- Near half (y < 0) of a hand mixer's housing: barrel, neck, grip; 150,000 a year.
- Datum: barrel axis; x back from the nose, z up. Millimetres.
- Far half: meets at y 0; screws at x/z 150/85.5, 90/86, 35/58, 62/−33.5, 138/−33.5.
- Nose cover ahead of x 7 up to z 52, then of a seam that curves back to x 32 at z 94; its hooks catch at x 18, z ±23 and 47. Heel band, 81.6 bore at x 163. Heel cap at x 174, screws y −24.5, z ±25.5.
- Gearbox 47 × 75 × 18 from x 6; keys 3 long, 79 across, at x 25.5; lugs x 44, y −26.5, z ±16; fall load 340 N along x.
- Motor Ø35.8, x 53–103.
- Pack 19 × 68 × 37.5, x 158.
- Boards 1.6 thick: undersides z −3.2 (x 110–146), z 88.4 (x 43.5–65.5).
- Bezel 30.5 × 10.5, x 128.
- Top strip 103 × 21, x 106.
- Beater, 8.2 over wings: x 26, y −18; guide plate 53.7 × 21.7 round it, underside z −43.9, 210 N sideways.
- Ejector stops upward at x 18.5, z 70.
- Speed button Ø7.5, x 54.5; stops after 1.4.
- Grip under 40 across, 25 finger room.

Nearly everything inside has to be laid into this half, so it is a tray that opens sideways, moulded in ABS. All ribs and bosses point along y with 0.7° of draft, and the outer wall is 2 mm.

Slots in the ribs take the gearbox and both boards. Their mouths flare so that an edge finds its slot. The motor rests in a round cradle near its rear end, and the pack in a pocket.

The fall load needs solid stops. The front gearbox rib has three short gussets ahead of it, and three more ribs stand behind the gearbox, so both directions are taken end on.

At the seam, a lip 0.9 mm thick stands 1.5 mm past the middle plane to lap into the other half against splashes. Bosses of 5.8 mm take the five housing screws and the two gearbox lugs. The grip is 32 mm wide over both halves and 26 mm high, with 29 mm below its rear end.

The part in CadQuery (millimetres):

```python
"""Near shell."""

import math
import cadquery as cq

R, WALL, DRAFT = 42.5, 2, 0.7
FACE_X = -0.5
SEAM_X = 7
BAND_X = 163
SPIGOT_X = 174
HEEL_X = 181
SPIGOT_R = 40.5
TONGUE_W, TONGUE_Z, FLUTE_R, FLUTE_DEPTH = 33, -5, 2.5, 1.3
HANDLE_W, BROW_X, NECK_X, NECK_Z = 32, 1, 46, 52
GRIP_X, GRIP_END, GRIP_TOP, GRIP_LOW, GRIP_FALL = 66, 161, 99.5, 73.5, 0.013
BROW = [(BROW_X, NECK_Z), (4.5, 73), (14, 93), (34, GRIP_TOP), (GRIP_X, GRIP_TOP)]
THROAT = [(NECK_X, NECK_Z), (49.5, 68.5), (GRIP_X, GRIP_LOW)]
BROW_R, GRIP_R = 3, 11
SEAM = [(SEAM_X, NECK_Z), (10.5, 76), (19.5, 89), (32, 94)]
COLLAR_L, COLLAR_W, COLLAR_Z, COLLAR_BLEND = 58, 26, -47, 1.5
WINDOW_X = 128
BEZEL_L = 30.5
BEZEL_W = 10.5
STRIP_X, STRIP_L, STRIP_W, STRIP_Z = 106, 103, 21, 36.8
EJECT_X = 18.5
SPEED_X = 54.5
SPEED_D = 7.5
FLANGE_Z, FLANGE_T, SPEED_STROKE = GRIP_TOP - WALL - 0.4, 1.2, 1.4  # of the speed button
HOOKS_Z, NECK_HOOK_Y, NECK_HOOK_Z, HOOK_W, CATCH_X, BARB = (-23, 23), 13.15, 47, 7, 18, 0.75
SHELL_SCREWS = [(150, 85.5), (90, 86), (35, 58), (62, -33.5), (138, -33.5)]  # x, z; from the far side
HEEL_SCREWS = [(y, z) for y in (-24.5, 24.5) for z in (-25.5, 25.5)]
PILOT_D = 2.3  # for 2.9 mm tapping screws
BEATER_X, BEATER_Y = 26, 18
MOTOR_X = 27
BOX_W = 75
BOX_Z = 7
SEAT_RIBS = (-2.7, 14.7)
STOP_RIBS = (-6, 0, 6)
EAR_X = 18
EAR_Y = 26.5
EAR_Z = 16
GUIDE_Z = 70
MOUTH_D = 9.4
MOTOR_D = 35.8
CRADLE_X = 94
BOARD_T = 1.6
BOARD_Z = -3.2
BOARD_RIBS = (111.6, 144.6)
BOARD_SLOT_Y = 34
SWITCH_T, SWITCH_Z, SWITCH_RIBS, SWITCH_SLOT_Y = 1.6, 90, (SPEED_X - 6.5, SPEED_X + 6.5), 8
SLOT_PLAY = 0.2
PACK_X, PACK_L, PACK_W, PACK_T = 158, 68, 37.5, 19  # two 18650 cells in a sleeve
FOAM_T, FOAM_SQUEEZE = 1.5, 0.5
LEAN = math.tan(math.radians(1))


def rounded(points, radii):
    """A flat face with the given corners, each rounded by its radius; 0 leaves it sharp."""
    face = cq.Face.makeFromWires(cq.Wire.makePolygon([cq.Vector(*p) for p in points], close=True))
    for point, radius in zip(points, radii):
        if radius:
            corner = min(face.Vertices(), key=lambda v: (v.Center() - cq.Vector(*point)).Length)
            face = face.fillet2D(radius, [corner])
    return face


def beyond(origin, normal):
    """All that lies beyond a plane, on the side of its normal."""
    return cq.Workplane(cq.Plane(origin, normal=normal)).rect(500, 500).extrude(500)


def handle_section(outer, inner, edge_r, inset, slant=(1, 1)):
    """Half a section of the handle, from its outer to its inner edge."""
    across = inner - outer
    start, end, half = inset / slant[0], across.Length - inset / slant[1], HANDLE_W / 2 - inset
    section = rounded(
        [
            (start, 0),
            (end, 0),
            (end - half * LEAN, half),
            (start + half * LEAN * (edge_r - BROW_R) / (GRIP_R - BROW_R), half - 1),
        ],
        [0, 0, GRIP_R - inset, edge_r - inset],
    )
    return section.moved(cq.Plane(outer, across, across.cross(cq.Vector(0, 1, 0))).location)


def handle(inset):
    """The +y half of neck and grip, inset from the outside."""
    brow, throat = (
        cq.Edge.makeSpline([cq.Vector(x, 0, z) for x, z in line], [cq.Vector(0, 0, 1), cq.Vector(1, 0, 0)])
        for line in (BROW, THROAT)
    )
    sections = []
    for t in (k / 14 for k in range(15)):
        blend = min(max((t - 0.45) / 0.45, 0), 1)
        outer, inner = brow.positionAt(t), throat.positionAt(t)
        across = (inner - outer).normalized()
        slant = [across.cross(line.tangentAt(t)).Length for line in (brow, throat)]
        edge_r = BROW_R + (GRIP_R - BROW_R) * blend**2 * (3 - 2 * blend)
        sections.append(handle_section(outer, inner, edge_r, inset, slant))
    length = GRIP_END - GRIP_X + 1
    grip = (
        cq.Workplane(obj=cq.Solid.extrudeLinear(sections[-1], cq.Vector(length, 0, -GRIP_FALL * length)))
        .cut(beyond((GRIP_END - inset, 0, 0), (1, 0.07, 0)))
        .faces(">X")
        .edges()
        .filter(lambda e: e.Center().y > 0.1)
        .fillet(6 - inset)
    )
    neck = cq.Solid.extrudeLinear(sections[0], cq.Vector(0, 0, R / 2 - NECK_Z))
    return cq.Workplane(obj=cq.Solid.makeLoft([s.outerWire() for s in sections])).union(grip).union(neck)


def collar_plan(inset):
    """The +y half of the collar round the beaters."""
    half, long = COLLAR_W / 2 - inset, COLLAR_L / 2 - inset
    top = half - long / math.tan(math.radians(88))
    return rounded([(-half, 0), (half, 0), (top, long), (-top, long)], [0, 0, 11.5 - inset, 11.5 - inset])


def form(inset=0):
    """The +y half of the housing's outside, or of the room that lies inset from it; a room is open at the heel."""
    r, spigot, end, flute_x = R - inset, SPIGOT_R - inset, SPIGOT_X + 20 * inset, FACE_X + FLUTE_DEPTH - FLUTE_R
    plan = collar_plan(inset).translate(cq.Vector(BEATER_X, 0, COLLAR_Z + inset))
    collar = (
        cq.Workplane(obj=cq.Solid.extrudeLinear(plan, cq.Vector(0, 0, 25)))
        .cut(beyond((0, 0, COLLAR_Z + inset + 0.1), (0, 0.03, -1)))
        .faces("<Z")
        .edges()
        .filter(lambda e: e.Center().y > 1)
        .fillet(2.5 - inset)
    )

    # runs round the tongue on the nose
    bend = [
        (TONGUE_W / 2 * math.cos(math.radians(a)), TONGUE_Z - TONGUE_W / 2 * math.sin(math.radians(a)))
        for a in (50, 100)
    ]
    path = (
        cq.Workplane("YZ", origin=(flute_x, 0, 0))
        .moveTo(TONGUE_W / 2, NECK_Z)
        .lineTo(TONGUE_W / 2, TONGUE_Z)
        .threePointArc(*bend)
        .wire()
        .val()
    )
    flute = cq.Workplane("XY", origin=(flute_x, TONGUE_W / 2, NECK_Z)).circle(FLUTE_R + inset).sweep(path)

    profile = rounded(
        [
            (FACE_X + inset, 0),
            (end, 0),
            (end, spigot),
            (BAND_X - inset, spigot),
            (BAND_X - inset, r),
            (SEAM_X, r),
            (FACE_X + inset, r - 0.15),
        ],
        [0, 0, 0, 0, 0, 0, 2.5 - inset],
    )
    half = (
        cq.Workplane(obj=cq.Solid.revolve(profile, 180, cq.Vector(0, 0, 0), cq.Vector(1, 0, 0)))
        .rotate((0, 0, 0), (1, 0, 0), -90)
        .union(collar)
        .union(handle(inset))
    )
    if not inset:  # the blends of the neck and the collar into the barrel
        neck_side = cq.Vertex.makeVertex(20, HANDLE_W / 2, R - 3)
        half = half.edges().sort(lambda e: e.distance(neck_side))[0].fillet(2)

        def round_collar(edge):
            p = edge.positionAt(0.5)
            return (
                p.y > 1
                and p.z < 0
                and abs(p.x - BEATER_X) < COLLAR_W / 2
                and abs(math.hypot(p.y, p.z) - R) < 0.01
            )

        half = half.edges().filter(round_collar).fillet(COLLAR_BLEND)
    return half.cut(flute)


def ahead_of_seam():
    """All that lies on the front cover's side of the seam."""
    return (
        cq.Workplane("XZ")
        .spline(SEAM, tangents=[(0, 1), (1, 0.25)])
        .lineTo(SEAM[-1][0], 150)
        .lineTo(-50, 150)
        .lineTo(-50, -100)
        .lineTo(SEAM_X, -100)
        .close()
        .extrude(100, both=True)
    )


def post(x, z, wide, high, y0, y1=R, hole=False, oval=False):
    """A drafted rib or boss along y, of the given size at y0. It grows toward the wall; a hole narrows."""
    draft = (y1 - y0) * math.tan(math.radians(DRAFT))
    more = 0 if hole else 2 * draft
    origin, normal = cq.Vector(x, y0 if hole else y1, z), cq.Vector(0, 1 if hole else -1, 0)
    if oval and wide == high:
        r = (wide + more) / 2
        return cq.Workplane(obj=cq.Solid.makeCone(r, r - draft, y1 - y0, origin, normal))
    base = cq.Workplane(cq.Plane(origin, cq.Vector(1, 0, 0), normal))
    base = base.slot2D(high + more, wide + more, 90) if oval else base.rect(wide + more, high + more)
    return base.extrude(y1 - y0, taper=DRAFT)


def slot(x, z, gap, y0, y1, flare):
    """The cut in a rib that takes an edge as far as y1. Its mouth at y0 flares, so that the edge finds it as the shells close."""
    half = [(y0 - 0.1, gap / 2 + flare), (y0 + flare, gap / 2 + (y1 - y0 - flare) * LEAN / 2), (y1, gap / 2)]
    return (
        cq.Workplane("YZ", origin=(x, 0, 0))
        .polyline([(y, z - h) for y, h in half] + [(y, z + h) for y, h in half[::-1]])
        .close()
        .extrude(1, both=True)
    )


def barrel(r):
    return cq.Workplane("YZ", origin=(-HEEL_X / 2, 0, 0)).circle(r).extrude(2 * HEEL_X)


def seam_plate(inset):
    """A plate across the seam, with the outline of the room that lies inset from the outside."""
    face = max(form(inset).faces("<Y").vals(), key=lambda f: f.Area())
    return cq.Workplane(obj=cq.Solid.extrudeLinear(face.translate(cq.Vector(0, 0.3, 0)), cq.Vector(0, -1.8, 0)))


def skin():
    return form().cut(form(WALL))


def pack_room(y):
    return post(PACK_X, 0, PACK_T + 0.7, PACK_W + 0.7, 24, y, hole=True, oval=True)


def fittings():
    """The ribs that both shells have."""
    ribs = cq.Workplane()
    for x in SEAT_RIBS:  # seat of the gear frame; the front rib stops its key
        ribs = ribs.union(
            post(BEATER_X + x, 0, 1.1, 48, 31.5).cut(
                slot(BEATER_X + x, 0, 2 * (BOX_Z + WALL) + 0.2, 31.5, BOX_W / 2 + 0.1, 1.5)
            )
        )
    for z in STOP_RIBS:  # they take a fall end on: ahead of that rib, and behind the frame's rear wall
        ribs = ribs.union(post(BEATER_X + SEAT_RIBS[0] - 6, z, 12, 1.2, BOX_W / 2 + 0.2))
        ribs = ribs.union(post(BEATER_X + MOTOR_X + 10.2, z, 20, 1, 24))
    ribs = ribs.union(post(CRADLE_X, 0, 1.1, 44, 8).cut(barrel(MOTOR_D / 2 + 0.15)))
    ribs = ribs.union(post(PACK_X, 0, PACK_T + 3.2, PACK_W + 3.2, 24, oval=True))
    ribs = ribs.cut(pack_room(R))
    ribs = ribs.union(post(PACK_X, 0, 1.2, PACK_W + 1, PACK_L / 2 + FOAM_T - FOAM_SQUEEZE))
    for x, high in zip(BOARD_RIBS, (36, 12)):  # the front one also screens the board from the air inlets, which are in the far half
        ribs = ribs.union(
            post(x, BOARD_Z + BOARD_T / 2, 1, high, 24).cut(
                slot(x, BOARD_Z + BOARD_T / 2, BOARD_T + 0.2, 24, BOARD_SLOT_Y + 0.1, 2.5)
            )
        )
    for x in SWITCH_RIBS:  # the switch board lies on the floors of their slots
        ribs = ribs.union(
            post(x, SWITCH_Z - SWITCH_T / 2, 1.1, 8, 3.5).cut(
                slot(x, SWITCH_Z - (SWITCH_T - SLOT_PLAY) / 2, SWITCH_T + SLOT_PLAY, 3.5, SWITCH_SLOT_Y + 0.2, 1.5)
            )
        )
    stop = FLANGE_Z - FLANGE_T - SPEED_STROKE  # this rib stops the speed button, and its underside holds the board down by a pad
    pad_room = slot(SPEED_X, SWITCH_Z, 2 * (FOAM_T - FOAM_SQUEEZE), 3.6, HANDLE_W / 2, 1)
    ribs = ribs.union(
        post(SPEED_X, stop, 1.2, 8, 3.6).cut(post(SPEED_X, stop + 3, 4, 6, 3, 5.7, hole=True)).cut(pad_room)
    )
    for along in (-0.3, 0, 0.3):  # props under the strip
        ribs = ribs.union(post(STRIP_X + along * STRIP_L, STRIP_Z - 2.6, 1.1, 5, 8))
    ribs = ribs.union(
        post(EJECT_X + 1, GUIDE_Z + 0.7, 14, 1.3, 0.1).cut(post(EJECT_X, GUIDE_Z, 8.5, 5, 0, 4.2, hole=True))
    )
    for y, z in HEEL_SCREWS[2:]:
        ribs = ribs.union(post(SPIGOT_X - 3, z, 10, 6, y - 3))
    return ribs


def openings():
    """What is cut through the seam of both shells."""
    strip = cq.Workplane("XY", origin=(STRIP_X, 0, STRIP_Z)).slot2D(STRIP_L + 0.3, STRIP_W + 0.3).extrude(10)
    button = cq.Workplane("XY", origin=(SPEED_X, 0, GRIP_TOP)).cylinder(9, SPEED_D / 2 + 0.25)
    return strip.union(button)


def shell():
    """The near shell, on the +y side, with the lip and the bosses."""
    inner = fittings()
    for x, z, y in [(x, z, 0) for x, z in SHELL_SCREWS] + [(BEATER_X + EAR_X, z, EAR_Y) for z in (-EAR_Z, EAR_Z)]:
        inner = inner.union(post(x, z, 5.8, 5.8, y, oval=True))
        inner = inner.cut(post(x, z, PILOT_D + 0.1, PILOT_D + 0.1, y, hole=True, oval=True))
    inner = inner.intersect(form(WALL / 2))

    # for the front cover's hooks
    catches = cq.Workplane()
    for z in HOOKS_Z:
        catches = catches.union(cq.Workplane("XY", origin=(CATCH_X + 2.2, R, z)).box(4.4, R, HOOK_W + 1.5))
    catches = catches.intersect(barrel(R - WALL + BARB + 0.15))
    catches = catches.union(
        cq.Workplane("XY", origin=(CATCH_X + 2.2, NECK_HOOK_Y, NECK_HOOK_Z)).box(4.4, 2 * BARB + 0.3, HOOK_W + 1.5)
    )

    lip = seam_plate(WALL / 2 + 0.05).cut(seam_plate(WALL - 0.03))
    half = (
        skin()
        .cut(pack_room(PACK_L / 2 + FOAM_T))  # clears the pack's corners where the spigot steps in
        .union(lip)
        .union(inner)
        .cut(beyond((SPIGOT_X, 0, 0), (1, 0, 0)))
        .cut(ahead_of_seam())
        .cut(openings())
        .cut(catches)
        .cut(cq.Workplane("XY", origin=(BEATER_X, BEATER_Y, COLLAR_Z)).cylinder(9, MOUTH_D / 2))
    )
    for y, z in HEEL_SCREWS[2:]:
        half = half.cut(cq.Workplane("YZ", origin=(SPIGOT_X, y, z)).cylinder(17, PILOT_D / 2))
    window = cq.Workplane("XZ", origin=(WINDOW_X, R + 1, 0)).slot2D(BEZEL_L + 0.3, BEZEL_W + 0.3).extrude(7)
    return half.cut(window)


result = shell().mirror("XZ")
```
